- Turns a drone's landing leg up and down through a link, over 215°.
- Datum: the drive's shaft, 6 mm with a flat. It gives 1.5 N m, 2.5 at most.
- The shaft comes out through a nylon wall 13 mm thick with a 15 mm reamed hole, and ends 5.5 mm beyond it; the flat runs to its end. The shaft itself must not carry the leg's load.
- The link is 5 mm thick and lies beyond the crank, seen from the wall. It turns on a 5 mm shoulder screw with an M4 thread, 27 mm from the shaft.
- With the leg down, link and crank are in line: a hard landing then pushes 574 N straight at the shaft's axis, 15 mm outside the middle of the wall's bearing.
- Snow, mud and rain; 60 a year.

Since the shaft must be spared, the crank brings its own journal: 14.9 mm across and 13 mm long, running in the wall with 0.1 mm of play. The landing force bends it with 574 × 15 = 8.6 N m. With the 6 mm bore for the shaft its section modulus is 316 mm³, so the stress is 27 MPa.

The arm is 5 mm thick and 17 mm wide, with round ends. An M4 thread at 27 mm takes the link's screw directly, so no nut stands out behind, where the wall is 1 mm away.

An M3 set screw from the end of the hub presses on the shaft's flat. It carries only the drive's torque, because at dead centre the landing load has no lever.

I mill it in one piece from 7075-T6, which gives the two small threads strength. Journal, outline and both holes come from one set-up, which keeps the link's radius true to the bearing.

The part in FreeCAD (millimetres):

```python
"""Leg crank."""

import FreeCAD as App
import Part
from FreeCAD import Vector

CRANK_R = 27
CRANK_T = 5
RETRACT_WALL = 13
CRANK_D, JOURNAL_D, JOURNAL_PLAY = 17, 15, 0.1  # the crank runs in the mount's wall, which keeps landing loads off the retract's shaft


def rod(a, b, d):
    run = Vector(b) - Vector(a)
    return Part.makeCylinder(d / 2, run.Length, Vector(a), run)


r = CRANK_D / 2
outline = Part.Wire([
    Part.LineSegment(Vector(0, -r, 0), Vector(CRANK_R, -r, 0)).toShape(),
    Part.Arc(Vector(CRANK_R, -r, 0), Vector(CRANK_R + r, 0, 0), Vector(CRANK_R, r, 0)).toShape(),
    Part.LineSegment(Vector(CRANK_R, r, 0), Vector(0, r, 0)).toShape(),
    Part.Arc(Vector(0, r, 0), Vector(-r, 0, 0), Vector(0, -r, 0)).toShape(),
])
crank = Part.Face(outline).extrude(Vector(0, 0, CRANK_T))
crank = crank.cut(rod((CRANK_R, 0, -1), (CRANK_R, 0, CRANK_T + 1), 4))
crank = crank.fuse(rod((0, 0, 0), (0, 0, -RETRACT_WALL), JOURNAL_D - JOURNAL_PLAY)).removeSplitter()
crank = crank.cut(rod((0, 0, -RETRACT_WALL - 1), (0, 0, CRANK_T + 1), 6))
crank = crank.cut(rod((0, 0, CRANK_T / 2), (-CRANK_D, 0, CRANK_T / 2), 3))

result = crank
Part.show(result)
```
